Inside the drum-shaped base of a robot, cables lie in loops round a pedestal and roll along as the column turns by up to 370 degrees. They need a smooth floor. Angles run anticlockwise from above, with 270 degrees at the rear; radii are from the column's axis.

- Six ribs carry the floor, at -22.5, 22.5, 67.5, 112.5, 157.5 and 202.5 degrees. Each has an M6 thread at radius 320 mm, and its top is flat from radius 270 outward.
- Nearer the pedestal the ribs' edges sweep up, and reach radius 196.4 at floor level. The outer wall stands at radius 340.
- Cables of 12 to 44 mm run with their centres at radii of 203 to 266 mm.
- They come down from glands at the rear. An earth screw at radius 271, 255 degrees, lies below floor level and must stay in reach.
- The floor goes on from above, before the column.

A flat ring is enough, because the cables' own stiffness keeps the loops in shape. I laser cut it from 2 mm DC01 and powder coat it; nothing is bent.

The inner radius of 200 mm clears the swept rib edges by 3.6 mm, and the outer radius of 336 stays 4 mm off the wall. Between them the ring lies under every cable's centre line, from 203 to 266 mm.

A sector of 40 degrees is left out at the rear, from 250 to 290 degrees. Only the earth screw's lead goes down through it; the other cables cross above it and settle on the ring farther round. The earth screw at 255 degrees stays free, with about 24 mm from its axis to the cut edge. The four corners are rounded to 10 mm so that they don't cut a sheath.

Six 8 mm holes take M6 screws. Their 2 mm of play absorbs the position error of threads in a casting.

The part in FreeCAD (millimetres):

```python
"""Cable tray."""

import math
import FreeCAD as App
import Part
from FreeCAD import Vector


def radial(radius, angle):
    return Vector(radius * math.cos(math.radians(angle)), radius * math.sin(math.radians(angle)), 0)


BASE_RIBS = [-22.5 + 45 * k for k in range(6)]
TRAY, TRAY_HALF, TRAY_T, TRAY_SCREWS = (200, 336), 160, 2, [radial(320, angle) for angle in BASE_RIBS]  # the cables' loops roll on it


def make_cable_tray():
    start, middle, stop = 90 - TRAY_HALF, 90, 90 + TRAY_HALF
    inner, outer = TRAY
    shape = Part.Wire([
        Part.Arc(radial(outer, start), radial(outer, middle), radial(outer, stop)).toShape(),
        Part.LineSegment(radial(outer, stop), radial(inner, stop)).toShape(),
        Part.Arc(radial(inner, stop), radial(inner, middle), radial(inner, start)).toShape(),
        Part.LineSegment(radial(inner, start), radial(outer, start)).toShape(),
    ])
    plate = Part.Face(shape).extrude(Vector(0, 0, TRAY_T))
    corners = [e for e in plate.Edges if e.BoundBox.ZLength > TRAY_T / 2]
    plate = plate.makeFillet(10, corners)
    holes = [Part.makeCylinder(8 / 2, TRAY_T + 2, spot - Vector(0, 0, 1)) for spot in TRAY_SCREWS]
    return plate.cut(holes)


result = make_cable_tray()
Part.show(result)
```
